Deep inside a microscope's head, this part holds the binocular's brass spindle in its bearing and keeps a wave washer compressed, whose friction holds the binocular at the height the user sets. The spindle ends in a thread M28 x 0.75, 6 mm long including its relief, below a shoulder 29.96 mm across; the washer lies round that shoulder, is 36.5 mm across and presses with 150 N, and light must pass through the spindle's open end. The part turns with the spindle, a 25 N hand on an eyepiece can add about 190 N of pull, the nearest housing wall is 23 mm from the axis, and the only access is along the axis from the housing's open foot, 129 mm away; 2,000 are needed a year.

Access shapes this nut. A hexagon large enough to cover the washer would be about 43 mm over its corners, and a socket round it would hardly fit between walls 23 mm from the axis. So it is a plain ring with two 2 mm holes in its lower face, 32.6 mm apart, for a long pin spanner. The holes are 3 mm deep and sit in the middle of the 4.5 mm wide ring.

The outside is 37 mm, just more than the washer, so the spring bears on its full width. The open middle lets the light through.

The nut is tightened against the spindle's shoulder. The washer's rubbing, about 0.2 x 150 N x 16.7 mm = 500 N mm, then works against a tight thread, which also gets thread locker.

At 6 mm high it covers the spindle's whole thread, ample for 150 + 190 = 340 N. It is turned from brass tube, which wastes little metal and takes a clean fine thread.

The model, in build123d:

```python
"""Relay nut."""

from build123d import *

Z = Vector(0, 0, 1)
CUT = Mode.SUBTRACT
SIDES = (-1, 1)


def aim(at, along, across=None):
    return Plane(origin=at, x_dir=across, z_dir=along).location


def outline(points):
    """A face through (x, y); a third number rounds that corner, or chamfers it if negative."""
    anticlockwise = sum(a[0] * b[1] - a[1] * b[0] for a, b in zip(points, points[1:] + points[:1])) > 0
    with BuildSketch() as sketch:
        Polygon(*[p[:2] for p in (points if anticlockwise else points[::-1])], align=None)
        for x, y, size in (p for p in points if len(p) > 2):
            corner = sketch.vertices().sort_by_distance((x, y))[0]
            fillet(corner, size) if size > 0 else chamfer(corner, -size)
    return sketch.face()


def turned(profile, mode=Mode.ADD):
    revolve(Plane.XZ * outline(profile), Axis.Z, mode=mode)


def holes(points, along, d, depth, **more):
    return [dict(at=tuple(p), along=tuple(along), d=d, depth=depth, **more) for p in points]


def drill(table):
    cutters = []
    for hole in table:
        r, depth, sink, size = hole["d"] / 2, hole["depth"], hole.get("countersink", 0) / 2, hole.get("tap", hole.get("ream", 0)) / 2
        end = hole.get("tap_depth", depth - 0.5)
        mouth = [(sink, 0), (r, sink - r)] if sink else [(size, 0), (size, end), (r, end)] if size else [(r, 0)]
        section = [(0, -1), (mouth[0][0], -1), *mouth, (r, depth), (0, depth + 0.6 * r)]
        cutters.append(aim(hole["at"], hole["along"]) * Solid.revolve(Plane.XZ * outline(section), 360, Axis.Z))
    if cutters:
        add(cutters, mode=CUT)


NUT_H = 6
RELAY_NUT_HOLES = holes([(s * 16.3, 0, 0) for s in SIDES], Z, 2, 3)  # for a pin spanner
profile = [(14, 0), (18.5, 0, -0.4), (18.5, NUT_H), (14, NUT_H)]
table = RELAY_NUT_HOLES

with BuildPart() as piece:
    turned(profile)
    drill(table)

result = piece.part
```
